A benchtop centrifuge has a steel floor plate and a steel top frame that carries the chamber and the lid. This part holds the two 184 mm apart, face to face, and ties them together at four corners.

At each corner, 5.5 mm holes lie in line. The floor is 2 mm thick. The frame is 3 mm thick, with a 1 mm bowl flange on top that the same joint must clamp. Both ends must come undone separately for service.

When someone lifts the machine by its upper half, the lower half hangs from these parts; allow 70 N of pull on each. Stay within 10 mm of the axis, because the rotor's guard ring passes close by. The place is dry and indoors. We need 12,000 a year.

The part is a spacer that also takes a screw at each end, so a plain round bar does both jobs. It is 184 mm long and 10 mm in diameter, half the room allowed.

The 5.5 mm holes suit M5. Each end has an M5 thread 13 mm deep, in a hole drilled 3 mm deeper so that the tap can run out. An M5 × 12 screw enters 10 mm through the floor, and 8 mm through frame and flange, so neither bottoms.

Round the thread, 2.5 mm of wall remains. The 70 N pull gives 70 / 59 mm² = 1.2 MPa there, so strength does not decide the material. Machining does: 12,000 bars a year, drilled and tapped at both ends, call for free-cutting steel, with a zinc finish against rust. Both ends are turned, so they seat flat, and have 0.5 mm chamfers.

The part in OpenSCAD (millimetres):

```openscad
// Post.

$fn = 96;

THIN = 2;
FOOT_H = 12;
BASE_TOP = FOOT_H + THIN;
FRAME_Z = 198;
POST_D = 10;
POST_L = FRAME_Z - BASE_TOP;
POST_THREAD = 13;

// A body of revolution about z from its (r, z) outline.
module turned(points) {
    rotate_extrude() polygon(points);
}

r = POST_D / 2;
drill = POST_THREAD + 3;
half = [
    [r, POST_L / 2 - 0.5],
    [r - 0.5, POST_L / 2],
    [2.5, POST_L / 2],
    [2.5, POST_L / 2 - POST_THREAD],
    [2.1, POST_L / 2 - POST_THREAD],
    [2.1, POST_L / 2 - drill],
    [0, POST_L / 2 - drill - 1.25],
];

turned(concat(half, [for (i = [len(half) - 1 : -1 : 0]) [half[i][0], -half[i][1]]]));
```
